- Ties a machine's steel frame to a floor bracket. It hangs under the base rail; four per machine, 160 a year.
- Datum: the rail's underside and outer face, and the screw's axis.
- Screw: M8, from the inboard side, 28 mm below the rail. It first passes the bracket's upright plate, 8 mm thick, whose outboard face lies 8 mm inside the rail's outer face and whose top ends 2 mm below the rail.
- Bracket's rib: 8 mm thick, its middle 18 mm along the rail from the screw. Its nose stands 1 mm outside the rail's outer face, and its notch ends 40 mm below the rail.
- Jack socket: 32 mm across, its axis 46 mm from the screw on the rib's side and 18 mm inside the rail's outer face.
- Levelling may lower the frame by 2 mm or raise it by 6.
- Load: 450 N sideways, 500 N upward, if the estimated 370 kg frame is pushed with half its weight.

Between the bracket's upright plate and the nose of its rib there are 9 mm, so an 8 mm plate drops in with 1 mm to spare. The lug is laser cut from S235, welded under the rail flush with its outer face, and coated with the frame. Only its outer edge and its ends are welded: the upright plate lies against the inboard face, and a bead there would hold it off. The outer bead fills the rail's rounded edge, of 3 mm radius, and is ground flush, as the rib's nose stands only 1 mm outside.

It is 38 mm high. That leaves 2 mm over the rib's notch, just what levelling needs downward. The M8 thread is cut in the lug itself, as a nut outside would have to be held while the screw is turned from within. 6 mm of steel remain under the thread.

Along the rail it measures 56 mm, 28 to each side of the screw. This passes the rib and still clears the jack's socket by more than 4 mm.

The sideways load bends the plate under the rail: 450 N x 28 mm/(56 x 8²/6 mm³) = 21 MPa. Where it pulls the lug inward, the inboard edge bears on the rail, and the outer bead takes 450 N x 28 mm/7 mm = 1800 N. With a bead 2 mm thick that is 16 MPa. The other way, the lug leans on the upright plate.

The part in build123d (millimetres):

```python
"""Anchor lug; y points up and z outboard. The origin lies on the outer face, 19 mm below the rail and 9 mm above the screw's axis."""

from typing import NamedTuple
from build123d import *

CUT = Mode.SUBTRACT
HERE = (Location(),)
WAY = {"+x": (1, 0, 0), "-x": (-1, 0, 0), "+y": (0, 1, 0), "-y": (0, -1, 0), "+z": (0, 0, 1), "-z": (0, 0, -1)}
ACROSS = {"+x": "+y", "-x": "-y", "+y": "-x", "-y": "+x", "+z": "+x", "-z": "+x"}


def point(along, spot, level):
    u, v = spot
    return {"x": (level, u, v), "y": (u, level, v), "z": (u, v, level)}[along[-1]]


def facing(at, way, turn=0):
    """A frame whose z looks along way; its y is up where way is level."""
    return Location(Plane(at, WAY[ACROSS[way]], WAY[way])) * Rot(0, 0, turn)


def middle(pair):
    return (pair[0] + pair[1]) / 2


def extent(pair):
    return pair[1] - pair[0]


class Screws(NamedTuple):
    """Like screws that go in along way; their heads bear at level, and they pass grip before the thread takes them."""

    kind: str
    d: float
    length: float
    grip: float
    way: str
    level: float
    spots: list
    sink: float = 0
    frames: tuple = HERE
    stuff: str = "Stainless"

    @property
    def name(self):
        return f"{self.stuff} {HEADS[self.kind]} screw M{self.d}x{self.length}"

    def seats(self, frames=None):
        back = {"+": "-", "-": "+"}[self.way[0]] + self.way[1]
        return [frame * facing(point(self.way, spot, self.level), back) for frame in frames or self.frames for spot in self.spots]


CAP, BUTTON, HEX = "ISO4762", "ISO7380", "ISO4017"
HEADS = {CAP: "cap", BUTTON: "button", HEX: "hexagon"}
PITCH = {3: 0.5, 4: 0.7, 5: 0.8, 6: 1, 8: 1.25, 10: 1.5, 12: 1.75, 16: 2, 20: 2.5}
BRACKET = (62, 50)
BRACKET_RIB_T = 8
LUG_EYE = 10
LUG_Y = (-10, BRACKET[1] - 4)
LUG_H = 38
LUG_SCREW = Screws(CAP, 8, 16, BRACKET_RIB_T, "+z", -2 * BRACKET_RIB_T, [(0, LUG_EYE - LUG_H / 2)])


def span(size):
    return sorted(size) if isinstance(size, (tuple, list)) else (-size, size)


def across(along, reach):
    return Plane(point(along, (0, 0), span(reach)[0]), WAY["+y" if along == "x" else "+x"], WAY["-y" if along == "y" else "+" + along])


def pull(sketch, along, reach, mode):
    extrude(sketch, extent(span(reach)), dir=WAY["+" + along], mode=mode)


def block(x, y, z, r=0, along="z", mode=Mode.ADD):
    """An extruded rectangle, with corners of r."""
    u, v, reach = {"x": (y, z, x), "y": (x, z, y), "z": (x, y, z)}[along]
    pads(along, [(middle(span(u)), middle(span(v)))], (extent(span(u)) / 2, extent(span(v)) / 2), reach, r, mode)


def pads(along, spots, half, reach, r=0, mode=Mode.ADD):
    with BuildSketch(across(along, reach)) as outline:
        with Locations(*spots):
            RectangleRounded(2 * half[0], 2 * half[1], r) if r else Rectangle(2 * half[0], 2 * half[1])
    pull(outline.sketch, along, reach, mode)


def drilled(frames, d, z):
    with Locations(*[frame * Pos(0, 0, middle(z)) for frame in frames]):
        Cylinder(d / 2, extent(z), mode=CUT)


def tap(screws, frames=None, further=0):
    drilled(screws.seats(frames), screws.d, (-screws.length - 2 * PITCH[screws.d] - further, 0.1 - screws.grip))


with BuildPart() as lug:
    block(extent(LUG_Y) / 2, LUG_H / 2, (-BRACKET_RIB_T, 0))
    tap(LUG_SCREW)

result = lug.part
```
